- The user turns this knob to set a mower's cutting height: 270 degrees, seven settings 45 degrees apart.
- Datum: the dial's floor, on the turning axis. The dial is a recess 82 mm across and 8.5 mm deep.
- Stem to drive: an 8 mm square with one corner cut off, from 9 to 11.5 mm up, on a shoulder. Its end takes a 3.5 mm screw with a 12 mm washer. A fixed collar 17.2 mm across surrounds the stem up to the shoulder.
- Detent: cone seats in the floor at 21.5 mm radius, for a 4 mm ball under a 3.8 mm spring, 14 mm long, pressing with 6 N.
- Fixed stop on the floor: 13.8 to 16.8 mm radius, 40 degrees wide, 4 mm high, at mid scale.
- A 28 mm cap covers the screw; a tongue on it, which reaches 23 mm from the axis, is the pointer. Two legs go down 11.3 mm from the axis, square to the pointer.
- A hatch closes 24 mm above the floor.
- Turning takes 0.2 N m; users may force 2 N m against a stop. Sun and rain. 60,000 a year.

Turning needs 0.2 N m, so I put a grip bar 52 mm long across a 54 mm base: about 4 N at each fingertip. The knob is a 2 mm shell, moulded open side down, in ASA because it stays outdoors.

A well in the top takes screw and washer. The washer's seat stands 0.7 mm above the stem's end, so the screw clamps the knob down onto the shoulder. The socket copies the cut corner, so the knob goes onto the stem one way only. The cap with the pointer needs the same care: with two like legs and slots it would also snap on half a turn round and then show a wrong height. So the slot on the left, seen from above with the pointer ahead, is 3.4 mm wide, and the other 5 mm. The cap's wide leg measures 4.2 mm, and 4 mm at its tip, so even the tip is 0.6 mm too wide for the narrow slot; a 3.8 mm slot would stop it by only 0.2 mm. I ask the cap's designer to make the leg for the narrow slot 2.6 mm wide and to keep the other at 4.2 mm. The narrow leg holds about 60% as hard as the wide one; with two wide legs the cap wouldn't go on at all.

Under one end of the bar a tube with a 4.45 mm bore holds spring and ball. It reaches to 0.4 mm above the dial's floor, past the ball's middle, so the ball can't tip out sideways.

The stop is an arc of about 50 degrees opposite the pointer, which leaves 270 degrees of travel. It overlaps the dial's stop by 2.5 mm. Forcing it with 2 N m gives 130 N on 7.5 mm², or 17 MPa. The stem is spared the torque, but it takes the 130 N as a side push: at most 12 MPa on the flanks of its square.

The part in build123d (millimetres):

```python
"""Height knob. z = 0 is the underside of its base, 1 mm above the dial's floor; DIAL_Z and KNOB_Z are heights in the mower."""

import math
from build123d import *

THIN = 2.5
DRAFT = 0.7
SMALL_ROOT = 0.6
DIAL_Z = 187
KNOB_Z, KNOB_R, KNOB_H, KNOB_HUB_Z, KNOB_CAP_R, KNOB_HOOK_R = 188, 27, 20, 8, 14, 11.3
KNOB_TURN = 270
DETENT_R = 21.5
BALL_D = 4
DIAL_STOP_R = (13.8, 16.8)
DIAL_STOP_SPAN = 40
STEM_AF = 8
STEM_KEY = 2.5
KNOB_SEAT_D, KNOB_SEAT_Z = 13, KNOB_HUB_Z + THIN + 0.7  # the washer's seat stands above the stem's end and its gate


def tan(degrees):
    return math.tan(math.radians(degrees))


def polar(r, degrees):
    return r * math.cos(math.radians(degrees)), r * math.sin(math.radians(degrees))


def figure(corners):
    """A face from its corners (x, y) or (x, y, radius)."""
    points, edges, turns = [Vector(*c[:2]) for c in corners], [], []
    for k, (point, corner) in enumerate(zip(points, corners)):
        back, on = (points[k - 1] - point).normalized(), (points[(k + 1) % len(points)] - point).normalized()
        half, radius = math.radians(back.get_angle(on)) / 2, corner[2] if len(corner) > 2 else 0
        turns.append((point + back * (radius / math.tan(half)), point + on * (radius / math.tan(half))))
        if radius:
            edges.append(Edge.make_three_point_arc(turns[-1][0], point + (back + on).normalized() * (radius / math.sin(half) - radius), turns[-1][1]))
    edges += [Edge.make_line(a[1], b[0]) for a, b in zip(turns, turns[1:] + turns[:1])]
    return upward(Face(Wire(edges)))


def upward(face):
    return face if face.normal_at().Z > 0 else -face


def pad(length, width, radius, x=0, y=0):
    return figure([(x + i * length / 2, y + j * width / 2, radius) for i, j in ((-1, -1), (1, -1), (1, 1), (-1, 1))])


def arc_face(radii, span):
    """A piece of a ring that lies about +x."""
    inner, outer = (Edge.make_three_point_arc(*(polar(r, angle) for angle in (-span / 2, 0, span / 2))) for r in radii)
    return upward(Face(Wire([inner, outer, *(Edge.make_line(inner @ end, outer @ end) for end in (0, 1))])))


def prism(face, z0, z1, draft=DRAFT):
    """The face drawn from z0 to z1; it narrows on the way by the draft."""
    solid = Solid.extrude(face, (0, 0, z1 - z0))
    if draft:
        solid = solid.draft([f for f in solid.faces() if abs(f.normal_at().Z) < 0.5], Plane((0, 0, 0), z_dir=(0, 0, z1 - z0)), draft)
    return Pos(0, 0, z0) * solid


def peg(d, z0, z1, draft=DRAFT):
    """A round boss or core pin, d across at z0, that narrows toward z1."""
    plane = Plane((0, 0, z0), x_dir=(1, 0, 0), z_dir=(0, 0, z1 - z0))
    height = abs(z1 - z0)
    return Solid.make_cone(d / 2, d / 2 - height * tan(draft), height, plane) if draft else Solid.make_cylinder(d / 2, height, plane)


def turned(corners):
    """A solid of revolution about z from its section (r, z) or (r, z, radius)."""
    return Solid.revolve(Plane.XZ * figure(corners), 360, Axis.Z)


def sharp_edges(part, where=lambda point: True, outside=False):
    """The sharp inside corners of a part, or its outside ones, whose middles lie in the place given."""
    sides, found = {}, []
    for face in part.faces():
        for edge in face.edges():
            sides.setdefault(edge, []).append(face)
    for edge, faces in sides.items():
        if len(faces) == 2 and where(edge @ 0.5):
            a, b = (face.normal_at(edge @ 0.5) for face in faces)
            if a.cross(b).dot(edge % 0.5) * (1 if outside else -1) > 0.3:
                found.append(edge)
    return found


def knob_form(depth):
    """The knob as one solid, depth under its skin; it points along +x."""
    with BuildPart() as form:
        add(turned([(0, -depth), (KNOB_R - depth, -depth), (KNOB_R - depth, 1.5 - depth * 0.7), (KNOB_R - 0.3 - depth, 5 - depth * 0.7, 1.5), (17.5 - depth, 9.5 - depth, 2), (KNOB_CAP_R + 1.8 - depth, KNOB_H - depth), (0, KNOB_H - depth)]))
        add(prism(pad(2 * (KNOB_R - 0.8 - depth), 12.6 - 2 * depth, 4.5 - depth), 1 - depth, KNOB_H - 1 - depth, 4))
    return form.part


def stem_section(play):
    """A square with one corner off, so that the knob goes on one way only."""
    half, key = STEM_AF / 2 + play, STEM_AF / 2 + play - STEM_KEY
    return figure([(half, half, 1), (-key, half), (-half, key), (-half, -half, 1), (half, -half, 1)])


well = KNOB_CAP_R - 1.6
stop_span = 360 - KNOB_TURN - DIAL_STOP_SPAN + 1.5  # the draft takes the excess off
with BuildPart() as knob:
    add(knob_form(0))
    fillet(sharp_edges(knob.part), SMALL_ROOT)
    add(knob_form(2), mode=Mode.SUBTRACT)
    # well, drive socket, detent tube and stop
    add(peg(2 * well + 4.2, KNOB_H - 1, KNOB_HUB_Z))
    add(peg(2 * well, KNOB_H + 0.1, KNOB_HUB_Z + THIN), mode=Mode.SUBTRACT)
    fillet(sharp_edges(knob.part, lambda p: math.hypot(p.X, p.Y) < well), SMALL_ROOT)
    add(peg(KNOB_SEAT_D, KNOB_HUB_Z + 1, KNOB_SEAT_Z))
    add(prism(stem_section(0.1), KNOB_HUB_Z - 1, KNOB_HUB_Z + 4, 0), mode=Mode.SUBTRACT)
    for angle, width in ((90, 3.4), (270, 5)):  # unlike slots, so that the cap with the pointer goes on one way only
        add(Rot(0, 0, angle) * prism(pad(2.4, width, 0, KNOB_HOOK_R - 1.1), KNOB_HUB_Z - 1, KNOB_HUB_Z + 4, 0), mode=Mode.SUBTRACT)
    add(prism(pad(14, 9.2, 3.5, DETENT_R + 3), KNOB_H, 0.2) & knob_form(0.7))
    with Locations((DETENT_R, 0)):
        add(peg(BALL_D + 3.4, 1, DIAL_Z + 0.4 - KNOB_Z))  # it reaches down past the ball's middle
        add(peg(BALL_D + 0.45, DIAL_Z - KNOB_Z, KNOB_H - 4, 0.55), mode=Mode.SUBTRACT)
    add((Rot(0, 0, 180) * prism(arc_face(DIAL_STOP_R, stop_span), KNOB_H, 0.5)) & knob_form(1))

result = knob.part
```
